- The moving half of a prosthetic knee: joins the thigh's adapter to shaft, damper and both stops.
- Datum: knee axis, leg straight; x backward, z up, y sideways.
- Shaft: 12 mm, with flats at y ±14. Thrust washers start at y ±20.04. A 20 x 5 mm ring magnet sits at the middle, read by an 11 mm wide board from the front.
- Damper: 8 mm pin, ground to 7.98 mm, at x 31.2, z 7.2, through an eye 12 mm wide and 18 mm round. It pushes with 7.6 kN.
- Extension bumpers: tops at z 3, x -29 to -20, y 6.5 to 20 each side; 8.3 kN together.
- Flexion stop, met at 120°: its plane passes 13 mm from the axis.
- Above: 50 mm sphere centred at x 3, and a steel pyramid 18.85 mm square standing at z 18, with an M8 thread beneath.
- 1,500 a year.

All the knee's forces meet here, so the head is one piece of 7075-T6, milled from the side for its outline and both bores. Hard anodising protects the dome and rubbing faces.

It is 40 mm wide and forked by a 12.6 mm slot, which takes the damper's eye, the magnet and the sensor board. The slot's roof at z 11 leaves 7 mm under the pyramid's square seat, where an M8 countersunk screw comes up from below.

A hub of 13 mm radius and an ear of 9.5 mm radius share a straight tangent as underside. That flat lands on the flexion stop. In front, two noses reach to x -28.5 over the bumpers. A 7 mm fillet leads each into the hub. With 4.2 kN on each, bending is worst part-way along that fillet: 4,200 N x 9.2 mm / 341 mm³, about 113 MPa.

The 12.02 mm shaft bore slides on, and two M5 set screws bear on the flats. The 7.95 mm bore grips the ground pin.

The part in CadQuery (millimetres):

```python
"""Knee head."""

import math
import cadquery as cq


def sin(degrees):
    return math.sin(math.radians(degrees))


def cos(degrees):
    return math.cos(math.radians(degrees))


CLEAR = {1.6: 1.8, 2: 2.2, 3: 3.4, 4: 4.5, 5: 5.5, 6: 6.6, 8: 8.5, 12: 13}  # clearance holes
SINK = {4: 9.4, 6: 14, 8: 18, 12: 27.2}  # countersinks for ISO 10642 heads
LEAD = 0.5  # lead-in of shafts and bores
TIGHT = 0.03  # press fit
SNUG = 0.02  # play of the shaft in its bore, and what the damper pin is ground under its 8 mm
LEVER, LEVER_RISE = 32, 13  # knee axis to damper pin, and its angle above level in the straight knee
DOME_R, DOME_BASE, DOME_TOP = 25, 13.5, 22
BASE_W = 19
BASE_R = 4
BASE_BOTTOM = 18
BASE_SCREW = 8
HEAD_HALF, HUB_R, EAR_R, PYRAMID_BACK = 20, 13, 9.5, 3
NOSE_X, NOSE_UNDER, NOSE_TOP, NOSE_ROOT, HEAD_FILLET = -28.5, 3, 7, -22, 7
FORK, FORK_ROOF, FORK_BACK, FORK_R = 12.6, 11, 22.5, 3.5
SHAFT_D = 12
LOCK_SCREW = 5
LOCK_Y = 14
LOCK_TURN = 190
PIN_D = 8
PIN_AT = (LEVER * cos(LEVER_RISE), LEVER * sin(LEVER_RISE))
FLANK = LEVER_RISE - math.degrees(math.acos((HUB_R - EAR_R) / LEVER))  # the way that the lever's underside faces
LOW = (True, True, False)


def bore(d):
    """A round length across the head with flared ends, as the mouths of a hole."""
    r = d / 2
    return (
        cq.Workplane("XY")
        .polyline([
            (0, -HEAD_HALF), (r + LEAD, -HEAD_HALF), (r, LEAD - HEAD_HALF),
            (r, HEAD_HALF - LEAD), (r + LEAD, HEAD_HALF), (0, HEAD_HALF),
        ])
        .close()
        .revolve(360, (0, 0, 0), (0, 1, 0))
    )


def dome():
    """Slice of a sphere, flat at the sides of the head."""
    band = (
        cq.Workplane("XY", origin=(0, 0, DOME_BASE))
        .box(2 * DOME_R, 2 * HEAD_HALF, DOME_TOP - DOME_BASE, centered=LOW)
    )
    return cq.Workplane("XY").sphere(DOME_R).intersect(band)


def head_outline():
    """Hub, lever ear and stop nose, from the side."""
    hub, ear = (HUB_R * cos(FLANK), HUB_R * sin(FLANK)), (PIN_AT[0] + EAR_R * cos(FLANK), PIN_AT[1] + EAR_R * sin(FLANK))
    corner = (PIN_AT[0] + math.sqrt(EAR_R ** 2 - (DOME_BASE - PIN_AT[1]) ** 2), DOME_BASE)
    # the fillet between the hub and the underside of the nose
    reach = HUB_R + HEAD_FILLET
    bend = math.degrees(math.asin((HEAD_FILLET - NOSE_UNDER) / reach))
    center = (-reach * cos(bend), -reach * sin(bend))
    middle = (90 + bend) / 2
    return (
        cq.Workplane("XZ")
        .moveTo(*ear)
        .lineTo(*hub)
        .threePointArc((HUB_R * cos(-120), HUB_R * sin(-120)), (-HUB_R * cos(bend), -HUB_R * sin(bend)))
        .threePointArc(
            (center[0] + HEAD_FILLET * cos(middle), center[1] + HEAD_FILLET * sin(middle)),
            (center[0], NOSE_UNDER),
        )
        .lineTo(NOSE_X, NOSE_UNDER)
        .lineTo(NOSE_X, NOSE_TOP)
        .lineTo(NOSE_ROOT, DOME_BASE)
        .lineTo(*corner)
        .threePointArc((PIN_AT[0] + EAR_R, PIN_AT[1]), ear)
        .close()
    )


head = head_outline().extrude(HEAD_HALF, both=True)
head = head.union(dome().translate((PYRAMID_BACK, 0, 0)))
head = head.cut(
    cq.Workplane("XY", origin=(PYRAMID_BACK, 0, -2 * HUB_R))
    .circle(SINK[BASE_SCREW] / 2)
    .extrude(FORK_ROOF + 2 * HUB_R)
)
head = head.cut(
    cq.Workplane("XY", origin=(PYRAMID_BACK, 0, BASE_BOTTOM))
    .box(BASE_W, BASE_W, DOME_TOP, centered=LOW)
    .edges("|Z")
    .fillet(BASE_R)
)

# countersunk hole of the base screw, from below
clear_r, sink_r = CLEAR[BASE_SCREW] / 2, SINK[BASE_SCREW] / 2
head = head.cut(
    cq.Workplane("XZ", origin=(PYRAMID_BACK, 0, FORK_ROOF))
    .polyline([(0, 0), (sink_r, 0), (clear_r, sink_r - clear_r), (clear_r, DOME_TOP), (0, DOME_TOP)])
    .close()
    .revolve(360, (0, 0, 0), (0, 1, 0))
)

for side in (-1, 1):
    lock = cq.Plane((0, side * LOCK_Y, 0), (0, 1, 0), (cos(LOCK_TURN), 0, sin(LOCK_TURN)))
    head = head.cut(cq.Workplane(lock).circle(LOCK_SCREW / 2).extrude(HUB_R + 2))

# room for the magnet and its sensor
head = head.cut(
    cq.Workplane("XY", origin=(0, 0, FORK_ROOF - 2 * LEVER))
    .box(4 * LEVER, FORK, 2 * LEVER, centered=LOW)
)
head = head.cut(
    cq.Workplane("XY", origin=(FORK_BACK + LEVER / 2, 0, 0))
    .box(LEVER, FORK, DOME_TOP, centered=LOW)
    .edges("|Z")
    .fillet(FORK_R)
)

head = head.cut(bore(SHAFT_D + SNUG))
head = head.cut(bore(PIN_D - SNUG - TIGHT).translate((PIN_AT[0], 0, PIN_AT[1])))

result = head
```
